A servo motor turns a robot's waist through one spur gear pair and a reducer, and this part is the small gear on the motor's shaft. Measured down from the shaft's shoulder (40 mm across, level with the motor's pilot face), the shaft is 35 mm in diameter and 75 mm long, with a 10 × 8 × 50 key and an M12 thread in its end. The wheel it drives has 82 teeth of module 3 at 20°, lies 70 to 96 mm below the shoulder, and its axis is 159 mm away. The motor gives 65 N m at peak, runs at up to 3,000 rpm and reverses all day in an oil-wetted chamber; the gear must pass a 114 mm opening with the motor, and 60 are needed a year.

The centre distance leaves 2 × 159/3 − 82 = 24 teeth, on a 72 mm pitch circle. Peak tooth force is 65/0.036 = 1.8 kN, about 70 MPa at the tooth root over the wheel's 26 mm. Constant reversing asks for hard flanks, so I turn, hob, harden and grind 16MnCr5.

The face is 30 mm wide and covers the wheel by 2 mm on each side. The hub is 62 mm, below the 64.5 mm root circle, so the hob runs out over it.

A key alone would work loose under reversal. The bore is 0.02 mm under the shaft and goes on hot. A 39 mm nose stops on the shaft's shoulder and keeps the hub 2 mm off the motor. The shaft ends inside the gear, so a recess 46 mm wide and 21 mm deep takes end washer and screw head. Its floor lies 2 mm beyond the shaft's end, so the screw clamps the gear and not the shaft.

The part in CadQuery (millimetres):

```python
"""Waist pinion. z = 0 on its free end, +Z toward the motor; the shaft's shoulder lies at z = 98.
WHEEL_Z and WAIST_MOTOR_Y are the heights of the wheel's underside and of the motor's flange seat over the underside of the robot's base."""

import math
import cadquery as cq

MAIN_MOTOR = dict(shaft=35, key=(10, 8, 50), pilot=4)
MODULE = 3
PINION_TEETH = 24
BACKLASH = 0.12
WHEEL_Z = 350
PINION_FACE, PINION_HUB, PINION_NOSE = 30, 62, (39, 2)  # the nose stops on the shaft's shoulder, clear of the motor's housing
PINION_SHRINK = 0.02
PINION_RECESS = (46, 21)
WAIST_MOTOR_Y = 450


def polar(r, angle):
    return r * math.cos(math.radians(angle)), r * math.sin(math.radians(angle))


def gear_outline(teeth):
    """Involute teeth at 20 degrees, the first on +X."""
    pitch = MODULE * teeth / 2
    base, tip, root = pitch * math.cos(math.radians(20)), pitch + MODULE, pitch - 1.25 * MODULE
    involute = lambda r: math.degrees(math.tan(math.acos(min(base / r, 1))) - math.acos(min(base / r, 1)))
    half = lambda r: 90 / teeth - math.degrees(BACKLASH / 2 / pitch) + involute(pitch) - involute(r)
    start = max(base, root)
    radii = [start, (start + tip) / 2, tip]
    outline = cq.Workplane("XY").moveTo(*polar(root, half(start) - 360 / teeth))
    for k in range(teeth):
        mid = k * 360 / teeth
        rising = [polar(r, mid - half(r)) for r in radii]
        falling = [polar(r, mid + half(r)) for r in reversed(radii)]
        outline = (
            outline.lineTo(*polar(root, mid - half(start)))
            .lineTo(*rising[0])
            .threePointArc(rising[1], rising[2])
            .lineTo(*falling[0])
            .threePointArc(falling[1], falling[2])
            .lineTo(*polar(root, mid + half(start)))
        )
    return outline.close()


PINION_LONG = WAIST_MOTOR_Y - MAIN_MOTOR["pilot"] - WHEEL_Z + 2
KEYWAY_TO = MAIN_MOTOR["shaft"] / 2 + 3.4  # DIN 6885
PINION_BORE = MAIN_MOTOR["shaft"] - PINION_SHRINK


def make_waist_pinion():
    nose, nose_long = PINION_NOSE
    recess, deep = PINION_RECESS
    pinion = (
        gear_outline(PINION_TEETH)
        .extrude(PINION_FACE)
        .faces(">Z").workplane(origin=(0, 0, 0))
        .circle(PINION_HUB / 2).extrude(PINION_LONG - nose_long - PINION_FACE)
        .faces(">Z").workplane(origin=(0, 0, 0))
        .circle(nose / 2).extrude(nose_long)
        .faces(">Z").workplane(origin=(0, 0, 0))
        .hole(PINION_BORE)
        .faces(">Z").edges(cq.selectors.RadiusNthSelector(0)).chamfer(0.5)
        .faces("<Z").workplane(origin=(0, 0, 0))
        .hole(recess, deep)
    )
    keyway = cq.Workplane("XY").box(KEYWAY_TO, MAIN_MOTOR["key"][0], PINION_LONG, centered=(False, True, False))
    return pinion.cut(keyway)


result = make_waist_pinion()
```
